This housing joins a robot's lower arm to its forearm. It turns about y (J3). The forearm's axis (J4) runs along x, 235 mm above J3. Sizes in mm:

- y −135: J3 reducer, spigot 272, sixteen M12 on a 314 circle.
- y 78: J3 motor, pilot 180, four M12 on a 235 circle, coupled through the middle.
- x 178: forearm, spigot 140, twelve M10 on a 214 circle.
- x −178: gear case, six M10 on a 200 circle, centred by a 95 × 18 bearing it shares with the housing. An 85 × 8 seal lies inside.

Three motors stand forward from the gear case to x 100, their flanks 82 from J4 on the +y side. A 66 mm shaft turns along J4. The reducer's grease must be renewable and stay off that shaft.

J3 gives 12 kNm at peak. Mass loads the arm below. Wet hall, 80 a year.

Two hollow barrels crossing at right angles, with seats on four sides, suit a sand casting in A356. It is light, and 80 a year do not pay for a die.

Two cores form separate rooms. The J4 barrel's own wall stands between them and keeps the grease from the shafts. Walls are mostly 15 to 20 mm. On the motors' side the barrel is cut flat at y 76, which leaves 6 mm to their flanks, and the core follows that flat so the wall stays sound.

The 95 mm bearing sits 12 mm deep. Its other 6 mm stand out and centre the gear case. At the forearm the worst screw pulls 4 × 12 kNm / (12 × 0.214 m) = 19 kN, so the M10 threads are 23 mm deep.

Grease enters by a stub on the front and leaves 145 mm below J3. The motor's seat has a recess for an O-ring. Three through holes hold the casting for milling.

The part in build123d (millimetres):

```python
"""Elbow housing."""

import math
from functools import cache
from typing import NamedTuple
from build123d import *

def on_x(x, y=0, z=0, way=1):
    return Plane((x, y, z), x_dir=(0, 1, 0), z_dir=(way, 0, 0))


def on_y(y, x=0, z=0, way=1):
    return Plane((x, y, z), x_dir=(1, 0, 0), z_dir=(0, way, 0))


def polar(r, angle, x=0, y=0):
    return x + r * math.cos(math.radians(angle)), y + r * math.sin(math.radians(angle))


def circle(r, count, start=0):
    return [polar(r, start + 360 * k / count) for k in range(count)]


def both(size, centre=0):
    return centre - size, centre + size


def flipped(spots):
    """The same spots, seen from the other side."""
    return [(a, -b) for a, b in spots]


PITCH = {3: 0.5, 4: 0.7, 5: 0.8, 6: 1, 8: 1.25, 10: 1.5, 12: 1.75, 16: 2, 20: 2.5, 24: 3, 36: 4}  # ISO 261, coarse
CLEAR = {3: 3.4, 4: 4.5, 5: 5.5, 6: 6.6, 8: 9, 10: 11, 12: 13.5, 16: 17.5, 20: 22, 24: 26}  # ISO 273, medium
TAP_DRILL = {3: 2.5, 4: 3.3, 5: 4.2, 6: 5, 8: 6.8, 10: 8.5, 12: 10.2, 16: 14, 20: 17.5, 24: 21}
COUNTERBORE = {4: 8, 5: 10, 6: 11, 8: 14, 10: 17, 12: 20, 16: 26, 20: 33}


class Holes(NamedTuple):
    """Equal holes in one face, whose z points out of the metal."""
    face: Plane
    spots: list
    d: float
    depth: float
    kind: str = "drill"  # drill, tap or ream
    through: bool = False
    sunk: tuple = (0, 0)  # a counterbore's diameter and depth; no depth: a countersink
    fine: float = 0  # the pitch of a fine thread

    @property
    def places(self):
        return [self.face.location * Pos(*spot) for spot in self.spots]

    @property
    def pitch(self):
        return (self.fine or PITCH[self.d]) if self.kind == "tap" else 0

    @property
    def core(self):
        """The drill's diameter."""
        return TAP_DRILL[self.d] if self.kind == "tap" and not self.fine else round(self.d - self.fine - 0.2 * (self.kind == "ream"), 2)

    @property
    def drilled(self):
        """How deep the drill's full diameter goes."""
        return self.depth + (0 if self.through else {"drill": 0, "ream": 0.5, "tap": 3 * self.pitch}[self.kind])


class Bolts(NamedTuple):
    """A set of screws: thread, length, what they clamp, and where they stand."""
    m: int
    length: int
    grip: float
    spots: list
    kind: str = "Screw"

    def clear(self, face, sunk=0, depth=None):
        return Holes(face, self.spots, CLEAR[self.m], depth or self.grip + sunk, "drill", True, (COUNTERBORE[self.m], sunk) if sunk else (0, 0))

    def tapped(self, face, through=0):
        return Holes(face, self.spots, self.m, through or math.ceil(self.length - self.grip + 2 * PITCH[self.m]), "tap", bool(through))


class Dowels(NamedTuple):
    """ISO 2338 pins that locate one piece on another: size, how deep they are pressed into the first, and where they stand."""
    d: int
    length: int
    sunk: int
    spots: list
    diamonds: int = 0  # the last so many are diamond pins, which only clock the piece: a spigot or the round dowel centres it

    def pressed(self, face, through=0):
        return Holes(face, self.spots, self.d, through or self.sunk, "ream", bool(through))

    def entered(self, face, through=0):
        """In the other piece, whose face is seen from the other side."""
        return Holes(face, flipped(self.spots), self.d, through or self.length - self.sunk + 1, "ream", bool(through))


class Motor(NamedTuple):
    """A brushless servo motor with brake and absolute encoder."""
    name: str
    square: int
    length: int
    pilot: int
    shaft: int
    reach: int
    key: tuple
    encoder: int
    bolts: Bolts
    kg: float


class Reducer(NamedTuple):
    """A two-stage cycloidal reducer. z runs from its output face toward its input."""
    name: str
    ratio: int
    length: int
    carrier: int  # radius
    bore: int  # radius of the input gear
    case: list  # outside, as steps of (radius, from, to)
    case_bolts: Bolts
    carrier_bolts: Bolts
    kg: float
    dowels: Dowels = None  # they clock the next link to the carrier


PRESS = 0.03
LEAD_IN = 0.5
STOCK, SIDE_STOCK = 4, 2.5  # left on a casting's faces for machining; less on those along the pull, where the draft adds to it
KEY_10 = (10, 8, 5)
PORT_THREAD = (10, 1)
ELBOW_OFFSET = 235
FIXTURE_HOLE = 8  # through holes by which a casting is screwed down for milling
MOTOR_NAME = "AC servo motor {} kW, {} kW for the seconds of a move, {} Nm at stall, 3000 rpm at most, 400 V, with shaft seal, 24 V spring brake of {} Nm and absolute encoder"
J1_MOTOR = Motor(MOTOR_NAME.format(4.5, 13, 30, 40), 200, 235, 180, 35, 79, KEY_10, 95, Bolts(12, 45, 22, circle(117.5, 4, 45), "Coated screw"), 29)
J3_MOTOR = J1_MOTOR._replace(name=MOTOR_NAME.format(5, 14, 53, 70), length=315, kg=44)
REDUCER_NAME = "cycloidal reducer {}:1, {} Nm running at 15 rpm, {} Nm holding or speeding up, with main bearings and lip seal"
J3_REDUCER = Reducer(REDUCER_NAME.format(201, 6000, 15000), 201, 140, 112, 28, [(146, 8, 30), (170, 30, 55), (136, 55, 138)],
                     Bolts(12, 50, 25, circle(157, 16, 11.25)), Bolts(16, 60, 35, circle(58, 14)), 60, Dowels(16, 50, 25, [(-92, 0)], 1))
SEAT_RECESS = (2.7, 1.5)
HUB_Y = -190
MOTOR_GUTTER, GUTTER_LENGTHS = (-124, 24, 3), (190, 140)  # a cast hollow under the motor: place, width, depth; this housing takes the second length
ELBOW_Y, ELBOW_MOTOR_Y = HUB_Y + J3_REDUCER.case[1][2], 78
ELBOW_BACK, ELBOW_FRONT, ELBOW_WALL = -178, 178, 24
ELBOW_HUB = [(0, ELBOW_Y - STOCK), (188, ELBOW_Y - STOCK), (193, 0), (191, 40), (183, 52), (162, 60), (156, 68), (155, ELBOW_MOTOR_Y + STOCK), (0, ELBOW_MOTOR_Y + STOCK)]
ELBOW_HUB_ROOM = [(0, ELBOW_Y - STOCK), (132, ELBOW_Y - STOCK), (132, -100), (172, -84), (174, 26), (165, 36), (140, 46), (86, 48), (86, ELBOW_MOTOR_Y + STOCK), (0, ELBOW_MOTOR_Y + STOCK)]
ELBOW_ENDS = ELBOW_BACK - SIDE_STOCK, ELBOW_FRONT + SIDE_STOCK
ELBOW_BODY = [(0, ELBOW_ENDS[0]), (155, ELBOW_ENDS[0]), (155, -164), (108, -84), (103, -66), (100, 128), (104, 138), (122, 146), (122, ELBOW_ENDS[1]), (0, ELBOW_ENDS[1])]
ELBOW_BODY_ROOM = [(0, ELBOW_ENDS[0]), (36, ELBOW_ENDS[0]), (36, ELBOW_BACK + ELBOW_WALL), (124, ELBOW_BACK + ELBOW_WALL), (124, -144), (88, -80), (84, 140), (66, 156), (66, ELBOW_ENDS[1]), (0, ELBOW_ENDS[1])]
ELBOW_FLAT = [(ELBOW_BACK - 20, ELBOW_MOTOR_Y - 2), (120, ELBOW_MOTOR_Y - 2), (132, 104), (132, 200), (ELBOW_BACK - 20, 200)]  # the barrel is cut back on the motors' side, and ramps up to its flange
ELBOW_FLAT_WALL = (12, 15)  # the core follows the flat and its ramp, so far ahead and so far inside
ELBOW_STUB, ELBOW_PILOT = (58, 54, 240), 140  # height over J3, diameter, reach
ELBOW_SIDE_PAD, ELBOW_TOP_PAD = (27, 186, 84, 106), (-14, 130, 22, 116)  # on the barrel: place, length, width, reach from J4
ELBOW_BOSSES, ELBOW_BOSS = [polar(170, a) for a in (-52, -112)], (28, 68)  # under the motor: diameter and top
ELBOW_OUTLET_AT = (0, 145)  # the plug seals on the milled land beyond the gutter
CASE_BOLTS = Bolts(10, 30, 7, [polar(100, a) for a in range(60, 301, 48)], "Coated screw")
FOREARM_FLANGES = ((122, 20), (118, 14))
FOREARM_BOLTS = Bolts(10, 40, FOREARM_FLANGES[0][1], circle(107, 12, 15))
BEARINGS = {"6004": (20, 42, 12), "6205": (25, 52, 15), "6008": (40, 68, 15), "6012": (60, 95, 18), "6818": (90, 115, 13)}
J4_SEAL = (65, 85, 8)
CUT = Mode.SUBTRACT
STANDING = (Align.CENTER, Align.CENTER, Align.MIN)


def turned(profile, plane=Plane.XY, mode=Mode.ADD):
    """Revolves corners (radius, height) about the plane's z."""
    with BuildSketch(Plane(plane.origin, x_dir=plane.x_dir, z_dir=-plane.y_dir)) as section:
        Polygon(*anticlockwise(profile), align=None)
    revolve(section.sketch, Axis(plane.origin, plane.z_dir), mode=mode)


def anticlockwise(corners):
    area = sum(a[0] * b[1] - a[1] * b[0] for a, b in zip(corners, corners[1:] + corners[:1]))
    return corners if area > 0 else corners[::-1]


def rod(d, start, end, plane=Plane.XY, spots=((0, 0),), mode=Mode.ADD):
    with Locations(*[plane.location * Pos(*spot, min(start, end)) for spot in spots]):
        Cylinder(d / 2, abs(end - start), align=STANDING, mode=mode)


def block(xs, ys, zs, mode=Mode.ADD):
    with Locations((min(xs), min(ys), min(zs))):
        Box(*[abs(b - a) for a, b in (xs, ys, zs)], align=Align.MIN, mode=mode)


def slab(corners, thickness, plane=Plane.XY, mode=Mode.ADD):
    with BuildSketch(plane) as outline:
        Polygon(*anticlockwise(corners), align=None)
    extrude(outline.sketch, thickness, dir=plane.z_dir, mode=mode)


def panel(plane, width, height, radius, at=(0, 0)):
    with BuildSketch(plane) as outline, Locations(at):
        RectangleRounded(width, height, radius)
    return outline.sketch


def pad(plane, width, height, radius, rise, at=(0, 0), taper=0.1, mode=Mode.ADD):
    """A cast boss or pocket that narrows away from its plane."""
    less = taper * rise
    loft([panel(plane, width, height, radius, at), panel(plane.offset(rise), width - 2 * less, height - 2 * less, radius - less, at)], ruled=True, mode=mode)


def seat(plane, d, depth):
    """A bore with its lead-in, down from the plane."""
    turned([(0, 0), (d / 2 + LEAD_IN, 0), (d / 2, -LEAD_IN), (d / 2, -depth), (0, -depth)], plane, CUT)


def sealed_seat(plane, d, depth):
    """The same, with a recess for an O-ring at its mouth."""
    rod(d + 2 * SEAT_RECESS[0], -SEAT_RECESS[1], 0, plane, mode=CUT)
    seat(plane.offset(-SEAT_RECESS[1]), d, depth - SEAT_RECESS[1])


def grease_ports(face, spots, depth):
    """Passages through a wall, tapped at their mouths; the threads come last."""
    mouths = Holes(face, spots, PORT_THREAD[0], min(depth, 11), "tap", depth <= 11, fine=PORT_THREAD[1])
    return [Holes(face, spots, mouths.core, depth, through=True)] * (not mouths.through) + [mouths]


def drill(*patterns):
    cuts = []
    for holes in patterns:
        r = holes.core / 2
        head, sunk = holes.sunk[0] / 2, holes.sunk[1]
        mouth = [(head, 0), (head, -sunk), (holes.d / 2, -sunk)] if sunk else [(head, 0), (holes.d / 2, holes.d / 2 - head)] if head else [(holes.d / 2, 0)]
        point = [(r, -holes.depth)] * (r < holes.d / 2) + [(r, -holes.drilled)] * (holes.drilled > holes.depth) + [(0, -holes.drilled - 0.6 * r)]
        with BuildPart(mode=Mode.PRIVATE) as tool:
            turned([(0, 0), *mouth, (holes.d / 2, -holes.depth), *([(0, -holes.depth)] if holes.through else point)])
        cuts += [place * tool.part for place in holes.places]
    if cuts:
        add(cuts, mode=CUT)


def fixture_holes(face, spots, depth, mouth):
    """Through, and opened at the mouth so that a screw's head lies under the face."""
    return Holes(face, spots, FIXTURE_HOLE, depth, through=True), Holes(face, spots, mouth, 5)


def motor_gutter(y, length):
    z, width, depth = MOTOR_GUTTER
    pad(on_y(y + STOCK, 0, z), length, width, width / 2 - 1, -STOCK - depth, taper=-0.2, mode=CUT)


ELBOW_FACE, ELBOW_MOTOR_FACE = on_y(ELBOW_Y, way=-1), on_y(ELBOW_MOTOR_Y)
ELBOW_BACK_FACE, ELBOW_FRONT_FACE = on_x(ELBOW_BACK, 0, ELBOW_OFFSET, -1), on_x(ELBOW_FRONT, 0, ELBOW_OFFSET)
ELBOW_STUB_FACE = on_x(ELBOW_STUB[2], 0, ELBOW_STUB[0])
ELBOW_INLET, ELBOW_OUTLET = grease_ports(ELBOW_STUB_FACE, [(0, 0)], ELBOW_STUB[2] - 158), grease_ports(ELBOW_MOTOR_FACE, [ELBOW_OUTLET_AT], 38)
ELBOW_HOLES = [J3_REDUCER.case_bolts.tapped(ELBOW_FACE), J3_MOTOR.bolts.tapped(ELBOW_MOTOR_FACE, 32), CASE_BOLTS.tapped(ELBOW_BACK_FACE, ELBOW_WALL), FOREARM_BOLTS.tapped(ELBOW_FRONT_FACE),
               *ELBOW_INLET, *ELBOW_OUTLET]
ELBOW_FIXTURE = fixture_holes(ELBOW_BACK_FACE, flipped([polar(141, a) for a in (78, 122, 166)]), 50, 19)
ELBOW_RELIEFS = Holes(ELBOW_MOTOR_FACE, J3_MOTOR.bolts.spots, 17, 5)  # at the mouths of the motor's threads
J4_SEAT = 12  # the rest of the bearing pilots the gear case


@cache
def elbow_casting():
    with BuildPart() as casting:
        turned(ELBOW_BODY, on_x(0, 0, ELBOW_OFFSET))
        slab(ELBOW_FLAT, 500, mode=CUT)
        x, length, width, reach = ELBOW_SIDE_PAD
        pad(on_y(18 - reach, x, ELBOW_OFFSET, -1), length, width, 8, 18)
        x, length, width, reach = ELBOW_TOP_PAD
        for way in (-1, 1):
            pad(on_y(0, x, ELBOW_OFFSET + reach - 15, way), length, 30, 8, width / 2)
        turned(ELBOW_HUB, on_y(0))
        for x, z in ELBOW_BOSSES:
            turned([(0, ELBOW_HUB[3][1]), (ELBOW_BOSS[0] / 2 + 3, ELBOW_HUB[3][1]), (ELBOW_BOSS[0] / 2, ELBOW_BOSS[1]), (0, ELBOW_BOSS[1])], on_y(0, x, z))
        motor_gutter(ELBOW_MOTOR_Y, GUTTER_LENGTHS[1])
        block((-ELBOW_STUB[2], ELBOW_ENDS[0]), both(200), both(200), CUT)
        turned([(0, -70), (ELBOW_STUB[1] / 2, -70), (ELBOW_STUB[1] / 2, -6), (ELBOW_STUB[1] / 2 - 6, 0), (0, 0)], ELBOW_STUB_FACE)
    return casting.part


@cache
def elbow_rooms():
    """Round the J3 reducer, and round the wrist's shafts; a wall keeps the grease from them."""
    with BuildPart() as grease:
        turned(ELBOW_HUB_ROOM, on_y(0))
        block((-ELBOW_STUB[2], ELBOW_BACK + 17), both(200), both(200), CUT)
        turned(ELBOW_BODY, on_x(0, 0, ELBOW_OFFSET), CUT)
    with BuildPart() as shafts:
        turned(ELBOW_BODY_ROOM, on_x(0, 0, ELBOW_OFFSET))
        ahead, inside = ELBOW_FLAT_WALL
        slab([(x + ahead, y - inside) for x, y in ELBOW_FLAT], 500, mode=CUT)
    return grease.part, shafts.part


with BuildPart() as housing:
    add(elbow_casting())
    for room in elbow_rooms():
        add(room, mode=CUT)
    block((ELBOW_BACK - 30, ELBOW_BACK), both(200), (-200, 450), CUT)
    rod(260, 0, STOCK, ELBOW_FRONT_FACE, mode=CUT)
    rod(400, 0, STOCK, ELBOW_FACE, mode=CUT)
    rod(2 * ELBOW_HUB[6][0] + 2, 0, STOCK, ELBOW_MOTOR_FACE, mode=CUT)
    seat(ELBOW_FACE, 2 * J3_REDUCER.case[2][0], 40)
    sealed_seat(ELBOW_MOTOR_FACE, J3_MOTOR.pilot, 32)
    seat(ELBOW_FRONT_FACE, ELBOW_PILOT, 28)
    seat(ELBOW_BACK_FACE, BEARINGS["6012"][1] - PRESS, J4_SEAT)
    seat(ELBOW_BACK_FACE.offset(-J4_SEAT), J4_SEAL[1], J4_SEAL[2] + 1)
    drill(*ELBOW_HOLES, ELBOW_FIXTURE[0])
    drill(ELBOW_FIXTURE[1], ELBOW_RELIEFS)

result = housing.part
```
